- Closes the supply end of a busway plug-in switch's steel box, and carries the handle and two clamping hooks.
- Datum: the box floor's outer face (y = 0) and the centreline (z = 0), in mm.
- Box: 254 wide, 230 high. Tapped M5 collars at y 12.5, z ±76, and at y 51 and 203, z ±114.
- Door: rests on this part at y 230.5. Its side lips are 256 apart; its front lip is 4 from the box's end.
- Handle: 36 mm journal at y 120, z 0. Rivets with 6 mm tails stop it at y 180.6, z 42.1 and y 171.9, z -25.3.
- Latch guide: 4 mm rivet tail at y 180, z 0.
- Hook bracket, outside: M5 screws at y 41 and 73, z ±48; lower edge at y 22, rounded to 8 mm, so it bears on this part only from y 30 up. Each hook pulls 2,200 N toward the busway, 13 mm outside this part.
- Indoor; earthed through the box. 2,000 a year.

The hooks size this wall. Together they pull 4,400 N at 13 mm from its face, and the bracket tips about y 30, where its bend meets the wall, so each upper bracket screw sees about 4,400 x 13 / (73 - 30) / 2 = 665 N of tension. I tap the M5 threads straight into the wall: 2.5 mm of S355 gives 2.5 / 0.8 = 3 turns, where 1.5 mm sheet would give fewer than two.

Everything else is flat, so one laser-cut plate does it, with no bends and no die to pay for at 2,000 a year.

- It is 249 mm wide, 3.5 mm clear of each door lip.
- It is 230.5 mm high, 0.5 above the box, so the door lands on this thick edge.
- The pivot hole is 36.3 mm, for 0.3 mm of play on the journal.
- The six box screws pass through 5.5 mm holes, which take up the folded box's errors.

Powder coating protects it. The earth points, the pivot hole, the three rivet holes and the four M5 threads are masked, because paint would insulate the first and tighten the rest. A coat of only 0.06 mm takes 0.12 mm off a rivet hole, which has 0.1 mm to spare.

The model, in build123d:

```python
"""Line end. x = 0 is the middle of the box's length, 175.5 from the end that this part closes."""

from contextlib import contextmanager
from math import asin, cos, degrees, radians, sin
from build123d import *

def polar(r, angle, centre=(0, 0)):
    return centre[0] + r * cos(radians(angle)), centre[1] + r * sin(radians(angle))


BRACKET_T = 2.5
CLEAR5 = 5.5
PLAY = 0.3
SIDES = (-1, 1)
END_X = 175.5
WALL_X, WALL_Z = END_X + BRACKET_T, 124.5  # the end walls are thicker, since they carry the hooks
END_SCREWS = [(y, s * z) for y, z in ((12.5, 76), (51, 114), (203, 114)) for s in SIDES]
DOOR_Y = 230.5
BRACKET_SCREWS = [(y, s * 48) for y in (41, 73) for s in SIDES]
AXIS_Y = 120
PIVOT_D = 36
FORK_R = 113
ARM_R = 57
SWING = 20  # half the swing, in degrees, of the fork inside the box that the handle's arm drives
TURN = degrees(asin(FORK_R / ARM_R * sin(radians(SWING))))  # half the handle's travel
PIN_TAIL = 6
GUIDE_RIVET_R = 60
ARM_W, ARM_L, SPOKE_W, SPOKE_ON, POST_D = 22, 72, 18, -40, 10
LOCKOUT_RIVETS = [polar((ARM_W + POST_D) / 2, -TURN, polar(ARM_L, 90 - TURN)),  # their shoulders are the handle's OFF and ON stops
                  polar((SPOKE_W + POST_D) / 2, SPOKE_ON + 90, polar(56, SPOKE_ON))]
X = Vector(1, 0, 0)
Y = Vector(0, 1, 0)
CUT = Mode.SUBTRACT


@contextmanager
def layer(axis, start=-300, end=300, mode=Mode.ADD, draft=0):
    """A sketch square to the axis, in (y, z), (x, z) or (x, y), extruded from start to end."""
    with BuildSketch() as sketch:
        yield
    plane = Plane.YZ if axis == X else Plane.XZ if axis == Y else Plane.XY
    extrude(Pos(axis * start) * (plane * sketch.sketch), abs(end - start), axis * (1 if end > start else -1), taper=draft, mode=mode)


def outline(*corners, mode=Mode.ADD):
    """A polygon of corners (u, v) or (u, v, radius)."""
    face = Face(Wire.make_polygon([c[:2] for c in corners]))
    for u, v, r in (c for c in corners if len(c) > 2 and c[2]):
        face = face.fillet_2d(r, [face.vertices().sort_by_distance((u, v, 0))[0]])
    add(face, mode=mode)


def rect(u0, u1, v0, v1, r=0, mode=Mode.ADD):
    outline((u0, v0, r), (u1, v0, r), (u1, v1, r), (u0, v1, r), mode=mode)


def discs(d, *centres, mode=Mode.ADD):
    with Locations(*centres):
        Circle(d / 2, mode=mode)


def end_holes():
    discs(CLEAR5, *END_SCREWS)
    discs(5, *BRACKET_SCREWS)


with BuildPart() as wall:
    with layer(X, -WALL_X, -END_X):
        rect(0, DOOR_Y, -WALL_Z, WALL_Z, 2)
    with layer(X, mode=CUT):
        end_holes()
        with Locations((AXIS_Y, 0)):
            Circle((PIVOT_D + PLAY) / 2)
            discs(4.1, (GUIDE_RIVET_R, 0))
            discs(PIN_TAIL + 0.1, *LOCKOUT_RIVETS)

result = wall.part
```
